Design the wiper that cleans and oils two guide shafts ahead of a trolley's rollers. Take the trolley's centre line as datum. The shafts are 10 mm in diameter and run parallel, with centres 31 mm to each side. At shaft height the housing walls stand 29 mm to each side.

The wiper sits in a cap screwed to the trolley's end. The cap has a straight channel 12 mm wide, 4 mm deep and 46 mm long, open at both ends toward the shafts. Oil is dripped in through two holes, 18 mm each side of the centre. Speed is up to 1.5 m/s in a clean indoor hall. It must not scratch hardened steel. Each machine takes four, which makes 80 a year.

One strip can serve both shafts, so there is a single piece per trolley end. Felt soaks up the oil, carries it sideways from the holes to the shafts, and is soft enough for hardened steel.

It is cut from 4 mm sheet with a simple knife die, 12 mm wide to fill the channel. At 56 mm long it ends 28 mm from the centre, 1 mm short of the housing walls.

The shafts' surfaces begin at 26 mm, so a straight end would run into them. Each end therefore has a round bite of 9.8 mm diameter, centred on the shaft. It wraps roughly 100 degrees of the exposed side, and being 0.2 mm under the shaft's diameter it presses lightly all along that arc.

The part in OpenSCAD (millimetres):

```openscad
// Trolley felt.

$fn = 96;

thickness = 4;
shaft_d = 10;
axis_shaft_x = 31;

module holes(d, points) {
    for (p = points)
        translate(p) circle(d = d);
}

linear_extrude(thickness)
    difference() {
        square([12, 2 * axis_shaft_x - 6], center = true);
        holes(shaft_d - 0.2, [for (side = [-1, 1]) [0, side * axis_shaft_x]]);
    }
```
